Needed: 60,000 gears a year that carry the drive across a gap in a robot vacuum's roller gearbox. The gear runs on a fixed 2 mm steel pin between a 12-tooth acetal pinion 13.2 mm to one side and a 28-tooth acetal gear 18 mm to the other, all three centres on one line. Both neighbours have module 0.6 and profile shift +0.3. Above the case's floor, the pinion spans 4.6 to 9.6 mm, the output gear 5.1 to 9.1, and a 4 mm boss of the lid ends at 9.3. In one piece with the pinion, a toothed wheel of 21.7 mm outside diameter turns below it, from 0.6 to 4.6 mm. Speed is about 1,100 rpm. In a jam the output takes 0.25 N m. The case is greased and closed against dust.

The two centre distances fix 32 teeth with a shift of -0.3. Both partners are acetal, so I mould this one in PA6: unlike plastics wear each other less.

A jam puts 0.25 N m / 8.4 mm = 30 N on a tooth. The root's weakest section is 4 mm wide and 1.01 mm thick, and lies 1.0 mm below a force at the tooth's tip: 6 x 30 x 1.0 / (4 x 1.01²) = 44 MPa. Moist PA6 yields at about 45 MPa, so that is only just enough for one tooth alone; but while a tooth is loaded at its tip, a second pair shares the force. Each tooth bends both ways in every turn, so this level suits a short jam, not steady running.

For this, one arc of 0.4 mm radius rounds the whole foot of each gap. With sharp corners the tooth would be only 0.95 mm thick at its root, and 30 N acting 1.25 mm higher would make 6 x 30 x 1.25 / (4 x 0.95²) = 62 MPa. The neighbours' teeth clear the arc, by 0.15 mm at its lowest point.

On an idler between two gears in line, both tooth forces push the same way, and the pin carries 60 N. The teeth sit at the top of the case, so a slim 4 mm sleeve carries the bore down to 0.2 mm above the floor. That gives 8.9 mm of bearing length, a mean pressure of 60 / (2 x 8.9) = 3.4 MPa, and less tilt. The rim stands on a 2 mm web, and the gate lies outside the lid's boss.

CAD program (CadQuery, mm):

```python
"""Idler gear, about its pin's axis. The case's floor lies at z = 2.2, and the lid is above."""

from math import acos, cos, degrees, pi, radians, sin, tan
import cadquery as cq

DRAFT = 0.6
PLAY = 0.2


def polar(r, angle):
    return r * cos(radians(angle)), r * sin(radians(angle))


PLANE_B = (7.3, 11.3)
HUB_Z = (2.4, 11.8)
PIN_D = 2
SHIFT = 0.3
MODULES = (0.5, 0.6, 0.8)
IDLER_TEETH = 32


def gear(teeth, module, shift, start, end):
    """Involute teeth of 20 degrees, one on +x, thinned for backlash, with round roots."""
    pitch, pressure = module * teeth / 2, radians(20)
    base, tip, root = pitch * cos(pressure), pitch + module * (1 + shift), pitch - module * (1.25 - shift)

    def half(r):
        angle = acos(base / max(r, base))
        return degrees((pi / 2 + 2 * shift * tan(pressure) - 0.08) / teeth + tan(pressure) - pressure - tan(angle) + angle)

    low = max(root, base)
    mid = (low + tip) / 2
    outline = cq.Workplane("XY", origin=(0, 0, start)).moveTo(*polar(low, -half(low)))
    for k in range(teeth):
        middle, following = 360 * k / teeth, 360 * (k + 1) / teeth
        outline = (
            outline.threePointArc(polar(mid, middle - half(mid)), polar(tip, middle - half(tip)))
            .lineTo(*polar(tip, middle + half(tip)))
            .threePointArc(polar(mid, middle + half(mid)), polar(low, middle + half(low)))
            # one arc from flank to flank, as sharp corners would overload the root in a jam
            .threePointArc(polar(root, (middle + following) / 2), polar(low, following - half(low)))
        )
    return outline.close().extrude(end - start)


def web_pocket(inner_r, outer_r, mouth, bottom, draft):
    """A ring-shaped pocket that narrows from mouth to bottom."""
    inset = abs(bottom - mouth) * tan(radians(draft))
    return (
        cq.Workplane("XZ")
        .polyline([(inner_r, mouth), (outer_r, mouth), (outer_r - inset, bottom), (inner_r + inset, bottom)])
        .close()
        .revolve(360, (0, 0), (0, 1))
    )


def gear_disc(teeth, module, shift, plane, hub_r):
    """A toothed rim on a web of even thickness."""
    low, high = plane
    web_r = (module * (teeth - 2.5 + 2 * shift) - 3.2) / 2
    return (
        gear(teeth, module, shift, low, high)
        .cut(web_pocket(hub_r, web_r, low, low + 1, 3))
        .cut(web_pocket(hub_r, web_r, high, high - 1, 3))
    )


hub = (
    cq.Workplane("XY")
    .workplane(offset=-PLANE_B[0], invert=True)
    .circle(4 / 2)
    .extrude(PLANE_B[0] - HUB_Z[0], taper=DRAFT)
)
bore = cq.Workplane("XY", origin=(0, 0, HUB_Z[0])).circle((PIN_D + PLAY) / 2).extrude(HUB_Z[1] - HUB_Z[0])

result = gear_disc(IDLER_TEETH, MODULES[1], -SHIFT, PLANE_B, 3.8).union(hub).cut(bore)
```
